Each drive wheel of a small indoor robot hangs on a swing arm under the base plate. A post on the arm holds the coil spring and limits the arm's travel both ways.

- Datum: the post's seat on the arm. An M5 screw comes up through the arm there.
- Pivot of the arm: 154 mm ahead of the post and 18 mm above the seat. The wheel's axis lies 92 mm behind the pivot.
- Base plate: underside 34 mm and top 42 mm above the seat. Its slot is 16 mm long, fore and aft, and 11 mm wide, centred 1 mm behind the post.
- Spring: 20.7 mm inside, between arm and plate.
- A 20 mm washer with a 4.3 mm hole goes on from above.
- The wheel must be stopped after 10 mm up and 10 mm down.
- The upper stop may take the robot's 441 N on one wheel, which is 263 N at the post.
- 300 a year.

One turned piece can do all three jobs: a thick foot inside the spring, and a thin stem through the plate.

The foot is 20 mm across, which centres the spring and overlaps the 11 mm slot by about 4 mm on each side, so its shoulder is the upper stop. The rim farthest from the pivot touches first, at about 164 mm. For 10 mm at the wheel it needs 10 x 164 / 92 = 18 mm of air, so the shoulder stands 34 - 18 = 16 mm high. By the same sum the washer sits at 42 + 18 = 60 mm.

The arm tilts by about 6 degrees, and at full drop the stem leans back 3.5 mm in the slot. At 8 mm across it still has 1.5 mm to spare, and it has room for an M4 thread. The lower end takes M5. Free-cutting steel suits the lathe; zinc keeps off rust.

CAD program (CadQuery, mm):

```python
"""Spring post."""

import cadquery as cq

PITCH = {3: 0.5, 4: 0.7, 5: 0.8, 6: 1, 8: 1.25}
LEAD = 0.5
SPRING_POST_D, SPRING_STEM_D, SPRING_POST_H, SPRING_STEM_H = 20, 8, 16, 60  # its shoulder ends the rise, the washer on its stem the drop
SPRING_POST_THREADS = (4, 5)
POST_THREAD = 12

SPRING_POST_OUT = [
    (0, 0),
    (SPRING_POST_D / 2 - LEAD, 0),
    (SPRING_POST_D / 2, LEAD),
    (SPRING_POST_D / 2, SPRING_POST_H - LEAD),
    (SPRING_POST_D / 2 - LEAD, SPRING_POST_H),
    (SPRING_STEM_D / 2, SPRING_POST_H),
    (SPRING_STEM_D / 2, SPRING_STEM_H - LEAD),
    (SPRING_STEM_D / 2 - LEAD, SPRING_STEM_H),
    (0, SPRING_STEM_H),
]

SPRING_POST_ENDS = (">Z", "<Z")

post = cq.Workplane("XZ").polyline(SPRING_POST_OUT).close().revolve(360, (0, 0), (0, 1))
for d, end in zip(SPRING_POST_THREADS, SPRING_POST_ENDS):
    post = post.faces(end).workplane().hole(d, POST_THREAD)
    post = post.faces(end).workplane().hole(d - PITCH[d], POST_THREAD + 3)

result = post
```
